A glass code disc has to ride on the tail of a motor shaft, true and always at the same angle to the shaft. Your part joins them.

Zero is the shaft's last shoulder, with distances counted toward the free end. Beyond the shoulder the shaft is 6 h6 for 4.4 mm, with a radius of 0.4 mm in the shoulder's corner and an M3 thread in its end. Before it the shaft is 9.5 mm, with a flat 3.75 mm from the axis that runs back 1.6 mm. The disc is 32 mm across, 1 mm thick, with a 10 mm bore, and its near face belongs at 2.7 mm. A camera centres it while the glue is wet, so leave it some room. The part passes through a 16 mm hole in a plastic base, and a circuit board lies across at 9.6 mm, which any screw head must clear. The base lies on a fixed aluminium bracket, whose face is 1.8 mm before the shoulder and whose hole is only 12 mm. Speed is up to 6,000 rpm. 20,000 are needed a year.

What counts here is running true, so the hub is turned from 6061 bar, with a bore of 6.01 H6 that slides on the shaft with less than 0.03 mm of play. It seats on the shaft's shoulder, where the bore's 0.5 mm chamfer clears the corner's radius. A floor 1.3 mm thick with a 3.2 mm hole takes an M3 screw. The bore is 4.7 mm deep against the shaft's 4.4, so the screw clamps the hub on the shoulder and not on the shaft's end.

For the angle, the end that reaches 1.2 mm past the shoulder is milled away except for one segment. This dog lies along the shaft's flat with 0.05 mm of play, and stays 0.6 mm short of the bracket. While the screw is loose, that play lets the hub turn about 1° either way. It's the tight screw that holds the angle, so the encoder must store the disc's angle after the screw is tightened, and again whenever it has been loosened.

The disc glues to a face at 2.7 mm, which is 14 mm across and clears the base by 1 mm a side. Its pilot is 9.9 mm, so the camera has 0.05 mm each way to centre the tracks. The hub ends at 6 mm, and a 3 mm screw head then stays 0.6 mm short of the board.

CAD program (CadQuery, mm):

```python
"""Disc hub."""

import cadquery as cq

LEAD_IN = 0.5
STUB_D = 6
STUB_AT = 102.8
DRIVE_FLAT = 3.75
SLIDING_FIT = 0.01
DISC_BORE = 10
DISC_AT = 105.5
DISC_PLAY = 0.1
DISC_HUB_D, DISC_HUB_L, DISC_HUB_FLOOR, DISC_HUB_HOLE, DOG_H, DOG_PLAY = 14, 6, 1.3, 3.2, 1.2, 0.05

DISC_HUB_SKIN = [((DISC_BORE - DISC_PLAY) / 2 - 0.3, DISC_HUB_L), ((DISC_BORE - DISC_PLAY) / 2, DISC_HUB_L - 0.3), ((DISC_BORE - DISC_PLAY) / 2, DISC_AT - STUB_AT),
                 (DISC_HUB_D / 2, DISC_AT - STUB_AT), (DISC_HUB_D / 2, -DOG_H)]
DISC_HUB_BORE = [((STUB_D + SLIDING_FIT) / 2 + LEAD_IN, 0), ((STUB_D + SLIDING_FIT) / 2, LEAD_IN), ((STUB_D + SLIDING_FIT) / 2, DISC_HUB_L - DISC_HUB_FLOOR),
                 (DISC_HUB_HOLE / 2, DISC_HUB_L - DISC_HUB_FLOOR)]

hub = (
    cq.Workplane("XZ")
    .polyline([*DISC_HUB_SKIN, (DISC_HUB_BORE[0][0], -DOG_H), *DISC_HUB_BORE, (DISC_HUB_HOLE / 2, DISC_HUB_L)])
    .close()
    .revolve(360, (0, 0, 0), (0, 1, 0))
)

# what is left of this end is a dog, which lies on the shaft's flat
hub = hub.cut(
    cq.Workplane("XY")
    .box(DISC_HUB_D, 2 * DISC_HUB_D, DOG_H, centered=(False, True, False))
    .translate((DRIVE_FLAT + DOG_PLAY - DISC_HUB_D, 0, -DOG_H))
)

result = hub
```
